Design the oil-filled case of a right-angle gear motor, 20,000 a year, which bolts to a machine in any attitude and passes a 130 Nm jam into it. From the middle of the output axis (X to the motor, Y up, Z along that axis) it holds a 68 mm ball bearing at Z 30 to 45 with a 68 mm seal outside it, a 35 mm tapered bearing cup ending at Z 30.75 on X 57.6, Y 7, and a 55 mm motor nose at X 125 on Y 7, Z -5, with M6 studs on a 64 mm square; a cover with the opposite bearings meets it at Z -47. Customers use M8 bolts at 90 x 74 mm on top, underside or end, or a 75 h8 spigot with four M6 threads on a 90 mm circle, in wet air up to 40 °C.

The case has to hold two gear shafts and a motor in line and carry a jam into the bolts: 130 Nm over the 90 mm spacing is 1.4 kN on each pair. I die-cast it in A380, because 20,000 a year pays for the die and the pockets and M6 holes come cored. No joint crosses a shaft, so every bearing seat stays a whole bore instead of two halves. Ball bearing and seal share one straight 68 mm bore with a circlip groove between them; the circlip takes the thrust, and the seal comes out from outside. The tapered cup's seat ends 0.5 mm beyond the cup, which leaves room for a shim. Pockets at the corners take nuts for the M8 bolts, behind at least 5 mm of metal, so those bolts need no threads in aluminium. An M10 x 1 port under the neck takes the breather when the cover faces down.

The model, in build123d:

```python
"""Housing."""

from functools import cache
from math import asin, cos, degrees, radians, sin
from build123d import *

STOCK, PAD_STOCK = 0.5, 1.25  # machining stock on die castings, and on their drafted faces
EDGE, LEAD_IN = 0.5, 20  # chamfer on turned edges, and the angle of the cones that seals are pushed over
GRIP = 0.02
CLEAR = {3: 3.4, 4: 4.5, 6: 6.6, 8: 9}  # ISO 273
PITCH = {3: 0.5, 4: 0.7, 6: 1, 10: 1, 16: 1.5, 20: 1.5}
TAP_DEPTH, CORE_PIN, CORE_DEPTH = {4: 10, 6: 13}, 4.8, 16
CENTRES = 58
RISE = 7
MESH_ANGLE = degrees(asin(RISE / CENTRES))
LAY = (CENTRES * cos(radians(MESH_ANGLE)), RISE)  # axis of the pinion shaft
OUTPUT_BEARING = (40, 68, 15)
TAPER_BEARING = (15, 35, 11.75)
OUTPUT_SHIM, TAPER_SHIM = (55, 67.8, 0.5), (25, 34.8, 0.5)  # DIN 988, picked to set play and backlash
OUTPUT_CLIP = (61, 71, 2.5)
OUTPUT_GROOVE = 2.65
O_LEAD = 0.55
OUTPUT_BORE, TAPER_BORE = OUTPUT_BEARING[1], TAPER_BEARING[1]  # H6: the outer rings have a standing load, and slide
HEIGHT, SIDE, END = 63, 47, 125
BLOCK, BLOCK_END, NECK = 62, 70, 60
WALL, DEEP_DRAFT, POCKET_DRAFT = 3.5, 0.6, 2
PAD_START, PAD_END, CORNER = 30, 60, 5.5
MOUNT_ALONG, MOUNT_ACROSS = 90, 74  # holes for M8
RIM_W, RIM_H = 8, 0.6
TOP_BEVEL, LOW_BEVEL = (16, 17), (14, 7)  # high, deep
POCKET_IN, POCKET_END, POCKET_R, POCKET_DEPTH = 27.5, 62, 46.5, 24.5
POCKET_OUT, POCKET_RAMP = 56.5, 3  # how far out the pockets reach, and a little more metal left over a bearing
LUGS = (44.5, 56, 30)  # radius of the ring, reach and width of a lug
FACE, SPIGOT_D, SPIGOT_TOP, OUTPUT_CIRCLE = 55, 75, 57.5, 90
RIB_PITCH, RIB_W, RIB_H, RIB_START, RIB_END = 7.5, 3.6, 1.2, 35.5, 108
LABEL = (33, 24)
LABEL_AT = (90, -26.5)
FLOOR = SIDE - POCKET_DEPTH - WALL
WHEEL_ROOM, BEVEL_ROOM, LAND, END_WALL = 50.5, 31.2, 4, 7
FAR_POCKET_IN, FAR_POCKET_OUT = 28.5, 58  # a ring spanner passes over each M8 nut
BOSS = 5.5
BOSS_Z = 36
HUB_WALL = 4.5
RELIEF_D = 30
RELIEF_NOTCH, HUB_WEB = (20, (51, 8)), ((7, 20), (37, 5.5))  # where the two hubs meet
SCREW_BLOCK, SCREW_NECK, SCREW_END, SCREW_PAIR = 57.5, 55.5, 121, 15
SCREW_BOSS, SCREW_DEPTH = 4, 13
UPPER_SCREWS = [(-SCREW_BLOCK, SCREW_PAIR), (-SCREW_PAIR, SCREW_BLOCK), (SCREW_PAIR, SCREW_BLOCK), (80, SCREW_NECK), (SCREW_END, SCREW_NECK)]
END_SCREWS, THRUST_SCREWS = [(SCREW_END, y) for y in (24, -7, -37)], [(66.5, 41), (66.5, -28.5)]  # the last two flank the pinion shaft
RIM_SCREWS = END_SCREWS + [(x, up * y) for up in (1, -1) for x, y in UPPER_SCREWS]
COVER_SCREWS = RIM_SCREWS + THRUST_SCREWS
JACKS = [(0, SCREW_BLOCK), (113, -25)]  # M4 threads that lift the cover
DOWELS, DOWEL, DOWEL_DEPTH = [(-SCREW_BLOCK, 0), (100, SCREW_NECK)], (4, 12), 9
OIL_X = 96
OIL_THREAD = 10
OIL_SEAT = 16
OIL_DEPTH = 8
SPARE_PORT = (OIL_X, -58.8, 24)  # under the neck: it takes the breather when the cover is down
BEARING_IN = 30
CLIP_Z = BEARING_IN + OUTPUT_BEARING[2] + OUTPUT_SHIM[2]
GROOVE_Z = (CLIP_Z + OUTPUT_CLIP[2] - OUTPUT_GROOVE, CLIP_Z + OUTPUT_CLIP[2])
MOTOR_OFFSET = 5
LAY_NEAR = FLOOR
TAPER_SEAT = TAPER_BEARING[2] + TAPER_SHIM[2]
STUD_SQUARE = 64
NOSE_D = 55
NOSE_Z = -23
CUT = Mode.SUBTRACT


def level(z):
    return Plane.XY.offset(z)


def circle_of(radius, start=0, count=4):
    return [(radius * cos(radians(start + 360 * k / count)), radius * sin(radians(start + 360 * k / count))) for k in range(count)]


def corners(wide, high):
    return [(a * wide / 2, b * high / 2) for a, b in ((1, 1), (-1, 1), (-1, -1), (1, -1))]


def patch(x0, x1, y0, y1, mode=Mode.ADD):
    with Locations(((x0 + x1) / 2, (y0 + y1) / 2)):
        Rectangle(abs(x1 - x0), abs(y1 - y0), mode=mode)


def tapered(sketch, z0, z1, angle=0, mode=Mode.ADD, plane=Plane.XY, round_off=0):
    """Extrudes a sketch from z0 to z1; it narrows by the draft angle on the way."""
    bodies = []
    for face in sketch.faces():
        with BuildPart() as body:
            extrude(level(z0) * face, z1 - z0, dir=(0, 0, 1))
            if angle:
                draft(body.faces().filter_by(Plane.XY, reverse=True), Plane((0, 0, z0), z_dir=(0, 0, z1 - z0)), angle)
            if round_off:
                fillet(body.edges().group_by(Axis.Z)[-(z1 > z0)], round_off)
        bodies.append(plane * body.part)
    add(bodies, mode=mode)


def disc(d, z0, z1, at=((0, 0),), angle=0, mode=Mode.ADD, plane=Plane.XY):
    """Round bosses or holes from z0 to z1."""
    with BuildSketch() as section:
        with Locations(*at):
            Circle(d / 2)
    tapered(section.sketch, z0, z1, angle, mode, plane)


def block(size, radius, z0, z1, at=((0, 0),), angle=0, mode=Mode.ADD, plane=Plane.XY):
    """Pads or pockets with round corners from z0 to z1."""
    with BuildSketch() as section:
        with Locations(*at):
            RectangleRounded(*size, radius)
    tapered(section.sketch, z0, z1, angle, mode, plane)


def blend(part, z, radius):
    """Rounds the foot of the last feature, which stands on the level z."""
    fillet([e for e in part.edges(Select.LAST) if max(abs((e @ t).Z - z) for t in (0, 0.5, 1)) < 0.01 and e.is_interior], radius)


def tapped(size, plane, at, depth=None):
    """Blind threads into a face, drilled three pitches deeper."""
    depth = depth or TAP_DEPTH[size]
    disc(size, 0, -depth, at, mode=CUT, plane=plane)
    disc(size - PITCH[size], 0, -depth - 3 * PITCH[size], at, mode=CUT, plane=plane)


def seat(d, mouth, floor, at=((0, 0),), plane=Plane.XY):
    """A bored seat with a lead-in."""
    disc(d, mouth, floor, at, mode=CUT, plane=plane)
    disc(d + 2 * EDGE, mouth, mouth + (1 if floor > mouth else -1), at, 45, CUT, plane)


def corner_pockets(inner, outer, radius, bevel_radius=0):
    with BuildSketch() as pockets:
        for up in (1, -1):
            patch(-outer, -inner, up * inner, up * outer)
            patch(inner, POCKET_END, up * inner, up * outer)
        Circle(radius, mode=CUT)
        if bevel_radius:
            with Locations(LAY):
                Circle(bevel_radius, mode=CUT)
        fillet(pockets.vertices(), 2.2)
    return pockets.sketch


@cache
def opening():
    """The mouth of the gear room in the far face."""
    reach, arm, high, wall = BLOCK - LAND, FAR_POCKET_IN - LAND, NECK - LAND, END - END_WALL
    (screws, upper), (_, lower) = THRUST_SCREWS
    with BuildSketch() as mouth:
        Circle(WHEEL_ROOM)
        Rectangle(2 * arm, 2 * reach)
        patch(-reach, 0, -arm, arm)
        patch(POCKET_END + LAND, wall, -high, high)
        patch(POCKET_END, screws + SCREW_BOSS, lower - SCREW_BOSS, upper + SCREW_BOSS, CUT)
        patch(0, wall, -arm, 0)
        with Locations(LAY):
            Circle(BEVEL_ROOM)
        with Locations(*RIM_SCREWS, *DOWELS, JACKS[0]):
            Circle(SCREW_BOSS, mode=CUT)
        with Locations(*[(END, RISE + up * STUD_SQUARE / 2) for up in (1, -1)]):
            Rectangle(2 * (TAP_DEPTH[6] + 6), 2 * BOSS, mode=CUT)
        fillet(mouth.vertices(), 2.2)
    return mouth.sketch


def neck_bevels(inset, start):
    """Cuts the slopes above and below the near side of the neck."""
    for up, (high, deep) in ((1, TOP_BEVEL), (-1, LOW_BEVEL)):
        y, z = NECK - inset, SIDE - inset
        with BuildSketch() as wedge:
            Polygon((up * (y - 2 * high), z + deep), (up * (y + high), z - 2 * deep), (up * (y + high), z + deep))
        tapered(wedge.sketch, start, 2 * END, mode=CUT, plane=Plane.YZ)


def thread_bosses(radius):
    """Behind the four threads of an output face."""
    with BuildSketch() as bosses:
        with PolarLocations(OUTPUT_CIRCLE / 2 - radius, 4):
            SlotCenterToCenter(2 * radius, 2 * radius)
    return bosses.sketch


def lugs(ring, reach, wide, inset=0, hub=None):
    """The outline of an output face, with the pinion shaft's hub if that comes through."""
    with BuildSketch() as face:
        Rectangle(3 * reach, wide - 2 * inset)
        Rectangle(wide - 2 * inset, 3 * reach)
        with Locations(Rot(0, 0, 45)):
            Circle(reach - inset, mode=Mode.INTERSECT)
        Circle(ring - inset)
        if hub:
            with Locations(hub):
                Circle(TAPER_BORE / 2 + HUB_WALL + 0.5)
        fillet(face.vertices(), 2 if hub else 3)
    return face.sketch


def gear_room():
    mouth, roof = opening(), FACE - 2.5
    with BuildPart() as room:
        tapered(mouth, -SIDE - STOCK, SIDE - WALL, DEEP_DRAFT, round_off=0.8)
        neck_bevels(WALL - 0.5, POCKET_END)
        with BuildSketch() as hollow:
            add(lugs(*LUGS, 2.5))
            patch(LUGS[0] - 1, END, -NECK, NECK, CUT)
            with Locations(DOWELS[0], JACKS[0]):
                Circle(2 * SCREW_BOSS, mode=CUT)
        tapered(hollow.sketch, SIDE - WALL, roof, 3)
        with BuildSketch() as bosses:
            for up in (1, -1):
                patch(-BLOCK_END, WALL - POCKET_IN, up * (POCKET_IN - WALL), up * BLOCK_END)
                patch(POCKET_IN - WALL, POCKET_END + WALL, up * (POCKET_IN - WALL), up * BLOCK_END)
            Circle(POCKET_R - WALL, mode=CUT)
            with Locations(LAY):
                Circle(TAPER_BEARING[1] / 2 + HUB_WALL)
            fillet(bosses.vertices(), 1.5)
        for sketch, end in ((bosses.sketch, FLOOR), (thread_bosses(BOSS), BOSS_Z)):
            tapered(sketch, roof, end, 1.5, CUT)
        disc(OUTPUT_BEARING[1] + 2 * HUB_WALL, roof, BEARING_IN, angle=POCKET_DRAFT, mode=CUT)
        disc(TAPER_BEARING[1] - STOCK, FLOOR, LAY_NEAR + TAPER_SEAT - STOCK, [LAY], 1.5)
        for d, at in ((RELIEF_D, LAY), RELIEF_NOTCH):
            disc(d, BEARING_IN, SIDE - WALL, [at], 1.5)
            with BuildSketch() as hollow:
                with Locations(at):
                    Circle(d / 2 - 0.5)
                add(lugs(*LUGS, 3), mode=Mode.INTERSECT)
            tapered(hollow.sketch, SIDE - WALL, roof, 3)
        block(HUB_WEB[0], 1, roof, BEARING_IN, [HUB_WEB[1]], 1.5, CUT)
        disc(2 * BOSS - 1, roof, BOSS_Z, [(OUTPUT_CIRCLE / 2, 0)], POCKET_DRAFT, CUT)
        block((OIL_SEAT + 2, 2 * OIL_DEPTH), 2, SIDE, SPARE_PORT[2] - OIL_SEAT / 2, [SPARE_PORT[:2]], 1.5, CUT)
    return room.part


def output_boss(plane, size, hub=None):
    """The four-lugged face and the spigot round the output, as cast."""
    disc(SPIGOT_D + 3 * STOCK, FACE, SPIGOT_TOP + STOCK, angle=4, plane=plane)
    tapered(lugs(*size, hub=hub), SIDE, FACE + STOCK, 8, plane=plane)


def output_seat(plane):
    """Machines the face, spigot, bore, circlip groove and four threads of one output side."""
    with BuildSketch(plane.offset(FACE)) as face:
        Circle(END)
        Circle(SPIGOT_D / 2, mode=CUT)
    extrude(face.sketch, WALL, mode=CUT)
    disc(2 * HEIGHT, SPIGOT_TOP, HEIGHT, mode=CUT, plane=plane)
    seat(OUTPUT_BORE, SPIGOT_TOP, FLOOR, plane=plane)
    seat(OUTPUT_BORE, BEARING_IN, CLIP_Z, plane=plane)
    disc(OUTPUT_CLIP[1], *GROOVE_Z, mode=CUT, plane=plane)
    tapped(6, plane.offset(FACE), circle_of(OUTPUT_CIRCLE / 2))


INPUT_FACE = Plane((END, RISE, -MOTOR_OFFSET), x_dir=(0, 0, -1), z_dir=(1, 0, 0))
PADS = [Plane((0, HEIGHT, 0), (1, 0, 0), (0, 1, 0)), Plane((0, -HEIGHT, 0), (1, 0, 0), (0, -1, 0)), Plane((-HEIGHT, 0, 0), (0, 1, 0), (-1, 0, 0))]
SPARE_SEAT = Plane(SPARE_PORT, (1, 0, 0), (0, -1, 0))
FAR = Plane((0, 0, 0), (1, 0, 0), (0, 0, -1))


@cache
def input_core():
    """What is cored from the motor's end: the input bore, and the two ribs that take the studs."""
    face, rib = PAD_STOCK, STUD_SQUARE / 2
    with BuildPart() as core:
        block((2 * rib + 28, 2 * rib + 12), 5, face, SIDE, [(-MOTOR_OFFSET, 0)], plane=INPUT_FACE)
        disc(NOSE_D - 3 * STOCK, NOSE_Z - 1, face, angle=-2 * DEEP_DRAFT, plane=INPUT_FACE)
        block((2 * rib - 14, BOSS), 2, face, face - CORE_DEPTH, [(0, rib), (0, -rib)], 2.5, plane=INPUT_FACE)
        disc(CORE_PIN, face, face - CORE_DEPTH, [*corners(2 * rib, 2 * rib), (-rib - 11, rib + 0.5), (-rib - 11, -rib)], 2.5, plane=INPUT_FACE)
        disc(CORE_PIN, face, -SCREW_BOSS, [(-rib - 11, y - RISE) for _, y in END_SCREWS], 2.5, plane=INPUT_FACE)
    return core.part


@cache
def housing_casting():
    pad, end, room = HEIGHT + PAD_STOCK, END + PAD_STOCK, gear_room()
    near = corner_pockets(POCKET_IN, POCKET_OUT, POCKET_R)
    far = corner_pockets(FAR_POCKET_IN, FAR_POCKET_OUT, WHEEL_ROOM + WALL, BEVEL_ROOM + WALL)
    half = [(-BLOCK, PAD_START - 2), (-pad, PAD_START + 1), (-pad, pad - CORNER), (CORNER - pad, pad), (-PAD_START - 1, pad), (2 - PAD_START, BLOCK),
            (PAD_START - 2, BLOCK), (PAD_START + 1, pad), (PAD_END, pad), (PAD_END + 3, BLOCK), (BLOCK_END - 2, BLOCK), (BLOCK_END, NECK), (END - 1, NECK)]
    with BuildPart() as rim:
        with BuildSketch() as band:
            patch(END - RIM_W - 1, end, -NECK - RIM_H, NECK + RIM_H)
        tapered(band.sketch, -SIDE - STOCK, SIDE + RIM_H, DEEP_DRAFT)
        neck_bevels(-RIM_H, BLOCK_END)
    with BuildPart() as casting:
        with BuildSketch() as outline:
            Polygon(*[(x, -y) for x, y in half], *reversed(half))
        tapered(outline.sketch, -SIDE - STOCK, SIDE, DEEP_DRAFT)
        fillet(casting.edges().group_by(Axis.Z)[-1], 1.5)
        neck_bevels(0, BLOCK_END + 0.5)
        add(rim.part)
        output_boss(Plane.XY, LUGS)
        blend(casting, SIDE, 1.5)
        with BuildSketch() as ribs:
            for row in (-3, -2, -1, 1, 2, 3):
                start, stop = RIB_START, RIB_END if row > -2 else LABEL_AT[0] - LABEL[0] / 2 - 1
                with Locations(((start + stop) / 2, row * RIB_PITCH)):
                    SlotOverall(stop - start, RIB_W)
        tapered(ribs.sketch, SIDE, SIDE + RIB_H, 30)
        tapered(near, SIDE, SIDE - POCKET_DEPTH, POCKET_DRAFT, CUT, round_off=1.5)
        with BuildSketch() as ramp:  # over the pinion shaft's bearing
            Polygon((POCKET_IN - 0.5, SIDE), (POCKET_IN - 0.5, FLOOR), (POCKET_IN + POCKET_RAMP, FLOOR))
        tapered(ramp.sketch, POCKET_IN, POCKET_END + 1, plane=Plane.YZ)
        tapered(far, -SIDE - STOCK, FLOOR, DEEP_DRAFT, CUT, round_off=1)
        add(room, mode=CUT)
        disc(OUTPUT_BEARING[1] - STOCK, SPIGOT_TOP + STOCK, FLOOR, angle=1, mode=CUT)
        disc(CORE_PIN, FACE + STOCK, FACE + STOCK - CORE_DEPTH, circle_of(OUTPUT_CIRCLE / 2), 1.5, CUT)
        add(input_core(), mode=CUT)
    return casting.part


casting = housing_casting()
with BuildPart() as housing:
    add(casting)
    for face in (*PADS, INPUT_FACE, FAR.offset(SIDE)):
        split(bisect_by=face, keep=Keep.BOTTOM)
    for face in PADS:
        disc(CLEAR[8], 0, POCKET_OUT - HEIGHT - 1.5, corners(MOUNT_ALONG, MOUNT_ACROSS), mode=CUT, plane=face)
    output_seat(Plane.XY)
    seat(TAPER_BORE, FLOOR, LAY_NEAR + TAPER_SEAT, [LAY])
    disc(NOSE_D, 0, NOSE_Z - 1, mode=CUT, plane=INPUT_FACE)
    disc(NOSE_D + 2 * O_LEAD, 0, -2, angle=LEAD_IN, mode=CUT, plane=INPUT_FACE)
    disc(OIL_SEAT, 0, WALL, mode=CUT, plane=SPARE_SEAT)
    disc(OIL_THREAD, 0, -OIL_DEPTH, mode=CUT, plane=SPARE_SEAT)
    tapped(6, INPUT_FACE, corners(STUD_SQUARE, STUD_SQUARE))
    tapped(4, FAR.offset(SIDE), [(x, -y) for x, y in COVER_SCREWS], SCREW_DEPTH)
    disc(DOWEL[0] - GRIP, -SIDE, DOWEL_DEPTH - SIDE, DOWELS, mode=CUT)

result = housing.part
```
